Between the swivel and the suction cup of a sack lifter's head runs an upright member that carries a 50 kg sack and the operator's push of 50 N, which acts 344 mm below its top. It stands on a 6 mm steel foot plate, the datum, and ends 333.4 mm higher under an 8 mm steel head plate, where four M8 cap screws with Ø13 mm heads stand on a 42 mm square round it; a handlebar hinge 60 mm wide bears on its front from 89 to 137 mm, and a valve bracket on its back from 178 to 319 mm. Sixty a year are needed, for dusty rooms.

The loads are small. The push bends the top with 50 × 0.344 = 17 N m, about 7 MPa in a 30 × 30 × 3 mm tube, and the sack adds under 2 MPa. So flat faces and access choose the section.

A square tube gives the hinge and the bracket flat seats, parallel to each other, which a round one would not. The screw heads limit its size. Past the tube's 5 mm corner radius they have 4 mm of room, enough for the weld. A 35 mm tube with the same corners would leave 0.5 mm.

S235 welds readily to both plates, and the 3 mm wall takes the hinge's weld and weld studs for the bracket. The tube is sawn square at 333.4 mm and has no holes of its own, so nothing has to be machined before welding.

The part in OpenSCAD (millimetres):

```openscad
// Stem.

$fn = 96;

WASHER_8 = [8.4, 16, 1.6]; // bore, outside, thickness
HOUSING_Z = 407;
BELL_TOP = 58;
GASKET_GAP = WASHER_8[2];
STEM_FOOT_T = 6;
STEM_FOOT_Z = BELL_TOP + GASKET_GAP;
STEM_SQ = 30;
STEM_WALL = 3;
STEM_R = 5;
STEM_HEAD_T = 8;
STEM_Z = STEM_FOOT_Z + STEM_FOOT_T;
STEM_TOP = HOUSING_Z - STEM_HEAD_T;

module rounded_square(side, radius) {
    offset(r = radius)
        square(side - 2 * radius, center = true);
}

module square_tube(side, wall, radius) {
    difference() {
        rounded_square(side, radius);
        rounded_square(side - 2 * wall, radius - wall);
    }
}

module stem() {
    linear_extrude(height = STEM_TOP - STEM_Z)
        square_tube(STEM_SQ, STEM_WALL, STEM_R);
}

stem();
```
